When the ultrasonic stack of a 24-probe head is clamped, it can turn about its upright axis, and the probes then miss the wells. Give the fitter a stop that sets it straight; we need 20 a year.

The horn is an aluminium block, 76 mm wide. Its flat rear face lies 83 mm ahead of the carriage plate that will carry the stop, and is parallel to it. The corner probes are 52.5 mm from the stack's axis and may be 1 mm out of place.

On the carriage, a band 15 mm high is free, from the plate's lower edge upward; above it lies a bracket. At that height only a 12 mm slot in the middle interrupts the horn's face. The plate is 10 mm thick and 80 mm wide.

In use the horn vibrates at 20 kHz, and nothing may touch it then. It must not be scratched during fitting either.

A stop that touched the horn would damp it and wear, so this one ends just short. It is 82.5 mm long and leaves a gap of 0.5 mm, in which the fitter holds a plastic feeler while the clamp is tightened; a steel one could scratch the horn.

It is as wide as the horn, 76 mm, because the width sets the accuracy. The horn touches after turning 0.5 mm over 38 mm, or 0.75°, which moves a corner probe by 0.7 mm. A stop only 40 mm wide would allow 1.4° and 1.3 mm.

I mill it from acetal plate: soft enough not to mark the aluminium, and light at about 90 g on a head that is lifted all day. Its thickness of 10 mm fits the free band. Two M4 screws come through the carriage, 50 mm apart, into threads 13 mm deep in the rear edge, since threads in plastic need length.

The part in CadQuery (millimetres):

```python
"""Horn square. Clocks the stack: the block's rear face can't turn more than 0.8 degrees, and is clamped with a feeler in the gap. Origin: the middle of its rear face."""

import cadquery as cq

SIDES = (-1, 1)
PITCH = {2.5: 0.45, 3: 0.5, 4: 0.7, 5: 0.8, 6: 1, 8: 1.25, 10: 1, 12: 1, 12.5: 1.27, 12.7: 1.27, 16: 1}
CORE = {3: 2.5, 4: 3.3, 5: 4.2, 6: 5, 8: 6.8, 10: 9, 12: 11, 12.5: 11.4, 12.7: 11.5}
BAR = 40
WALL_POST_Y = 480
WALL_Y = WALL_POST_Y + BAR
GUIDE_H = 16
PLATE_T = 10  # thickness of the carriage plate, and of the saddle plate behind it
HEAD_Y = 325
SADDLE_Y = WALL_Y - GUIDE_H - PLATE_T
CARRIAGE_Y = SADDLE_Y - GUIDE_H - PLATE_T
SQUARE_T = 10
SQUARE_GAP = 0.5
SQUARE_SCREW = 25
SQUARE_THREAD = 13
HORN_W = 76
HORN_L = 120


def tapped(face, m, spots, depth):
    """A blind thread has its tap drill three pitches deeper."""
    return (
        face.pushPoints(spots)
        .hole(m, depth)
        .pushPoints(spots)
        .hole(CORE[m], depth + 3 * PITCH[m])
    )


reach = CARRIAGE_Y - HEAD_Y - HORN_L / 2 - SQUARE_GAP
square = cq.Workplane("XY", origin=(0, -reach, 0)).box(HORN_W, reach, SQUARE_T, centered=(True, False, True))
square = tapped(
    square.faces(">Y").workplane(origin=(0, 0, 0)),
    4,
    [(s * SQUARE_SCREW, 0) for s in SIDES],
    SQUARE_THREAD,
)

result = square
```
